The camera and the lamp of an underwater robot sit in equal round housings, and each needs a ring to hold its window. That makes 60 a year.

The housing is 76 mm across with a 46 mm bore. Its front face has an O-ring, on which the glass lies, and six M4 threads on a 68 mm circle, the first 15 degrees from the horizontal.

The glass is 58 mm across and 5 mm thick. A flat rubber gasket, 47 × 57 × 1 mm, goes between it and your ring.

Screw heads must not stand proud, since the robot scrapes along pipe walls. The ring must leave the full 46 mm bore open. It may be up to 90 mm across and 15 mm thick.

The ring has to press the glass evenly, yet never hard enough to crack it. Its recess is therefore 5.8 mm deep. With the ring tight on the housing, metal to metal, the 5 mm glass and the 1 mm gasket share that depth, and the gasket gives way by 0.2 mm. The screws can't add to it.

The recess is 58.3 mm wide. A lip 4.2 mm thick reaches in to the 46 mm opening and covers the glass by 6 mm all round. Its outer edge is chamfered.

Six counterbores, 7.5 mm wide and 4 mm deep, sink the M4 heads flush. They reach out to a radius of 37.75 mm. A ring of the housing's 76 mm would keep only 0.25 mm outside them, so this one is 80 mm across.

It is turned from 304 hollow bar, then drilled and counterbored. Pipe walls would scrape off any paint, so it is only passivated.

The model, in OpenSCAD:

```openscad
// Bezel.

$fn = 96;

POD_BORE = 46;
POD_PCD = 68;
POD_SCREWS = 6;
POD_TURN = 15;
BEZEL_D = 80;
BEZEL_T = 10;
GLASS_D = 58;
GLASS_T = 5;
BEZEL_CBORE_D = 7.5;
BEZEL_CBORE_DEPTH = 4;
GASKET_ROOM = 0.8;
CLEARANCE = 4.5;  // M4
eps = 0.01;

r = BEZEL_D / 2;
window = POD_BORE / 2;
recess = GLASS_D / 2 + 0.15;

module on_circle(pcd, count, start = 0) {
    for (k = [0 : count - 1])
        rotate([0, 0, start + 360 * k / count])
            translate([pcd / 2, 0, 0])
                children();
}

// A counterbored through hole, going down from the top face.
module screw_hole() {
    translate([0, 0, -eps])
        cylinder(d = CLEARANCE, h = BEZEL_T + 2 * eps);
    translate([0, 0, BEZEL_T - BEZEL_CBORE_DEPTH])
        cylinder(d = BEZEL_CBORE_D, h = BEZEL_CBORE_DEPTH + eps);
}

module bezel() {
    difference() {
        // The half section of a round piece about z, from (radius, z).
        rotate_extrude($fn = 192)
            polygon([
                [recess + 0.5, 0],
                [r - 0.5, 0],
                [r, 0.5],
                [r, BEZEL_T - 1],
                [r - 1, BEZEL_T],
                [window + 1.5, BEZEL_T],
                [window, BEZEL_T - 1.5],
                [window, GLASS_T + GASKET_ROOM],
                [recess, GLASS_T + GASKET_ROOM],
                [recess, 0.5]
            ]);
        on_circle(POD_PCD, POD_SCREWS, POD_TURN)
            screw_hole();
    }
}

bezel();
```
